A magnetic angle sensor sits close behind a brake magnet and needs a screen against stray field. Your piece covers the sensor board from behind.

Datum is the plane of three post tops that carry it; Z runs backward, away from the board. The posts have M2 screws at radius 15.3, at 30, 150 and 270°. The board is 36 mm across and lies from Z −6.2 to −4.6. Its cable plug, 7 mm wide, enters at 90° between Z −4.5 and −1.6, and must be pulled with the screen in place.

The plastic base begins at Z −11. Leads circle outside from radius 21.4. The motor's cover is at Z 3.3, and the screw heads need 2 mm of that. No load beyond its screws, some damp before the motor is closed, and 20,000 a year.

Only a magnetic metal leads stray field round the sensor, so this is a cup of mild steel, DC01, 0.5 mm thick. Zinc plating deals with the damp.

The inside is 39.4 mm, which clears the 36 mm board by 1.7 mm all round and keeps the outer wall, at radius 20.2, away from the leads. The wall is 10.8 mm deep and ends 0.2 mm above the base: it encloses the board as far as possible while the floor still seats on the posts, not the rim. Floor and screw heads together take 2.5 of the 3.3 mm behind.

A blank of about 57 mm gives a 40 mm cup, a ratio near 1.4, so one draw is enough. The inside corner has a 1.5 mm radius to let the sheet flow. Three 2.3 mm screw holes are pierced afterwards.

The window for the plug is 10 mm wide and open at the rim, starting 1.5 mm below the floor. The cup can thus be lifted off over a connected plug.

The part in FreeCAD (millimetres):

```python
"""Encoder shield."""

import math
import FreeCAD as App
import Part
from FreeCAD import Vector

CLEARANCE = {1.6: 1.8, 2: 2.3, 3: 3.4}
POST_R = 15.3
POSTS = (30, 150, 270)
CUP_BORE, CUP_T, CUP_H, CUP_R, CUP_WINDOW_W, CUP_WINDOW_TOP = 39.4, 0.5, 10.8, 1.5, 10, 1.5


def polar(radius, angle):
    return radius * math.cos(math.radians(angle)), radius * math.sin(math.radians(angle))


def rounded_cylinder(radius, bottom, top, rounding):
    """A cylinder about Z whose top edge is rounded."""
    body = Part.makeCylinder(radius, top - bottom, Vector(0, 0, bottom))
    edges = [e for e in body.Edges if abs(e.CenterOfMass.z - top) < 1e-4]
    return body.makeFillet(rounding, edges)


def shield_cup():
    """The bottom's inside lies on z = 0, and the wall hangs down."""
    inside = CUP_BORE / 2
    outer = rounded_cylinder(inside + CUP_T, -CUP_H, CUP_T, CUP_R + CUP_T)
    inner = rounded_cylinder(inside, -CUP_H, 0, CUP_R)
    return outer.cut(inner)


def cup_window():
    """The window opens at the rim on the +Y side; its top corners are rounded."""
    window = Part.makeBox(CUP_WINDOW_W, CUP_BORE, CUP_H + 1 - CUP_WINDOW_TOP,
                          Vector(-CUP_WINDOW_W / 2, 0, -CUP_H - 1))
    corners = [e for e in window.Edges
               if abs(e.CenterOfMass.z + CUP_WINDOW_TOP) < 1e-4
               and abs(abs(e.CenterOfMass.x) - CUP_WINDOW_W / 2) < 1e-4]
    return window.makeFillet(1, corners)


shield = shield_cup().cut(cup_window())
for angle in POSTS:
    x, y = polar(POST_R, angle)
    shield = shield.cut(Part.makeCylinder(CLEARANCE[2] / 2, CUP_T + 2, Vector(x, y, -1)))

result = shield
Part.show(result)
```
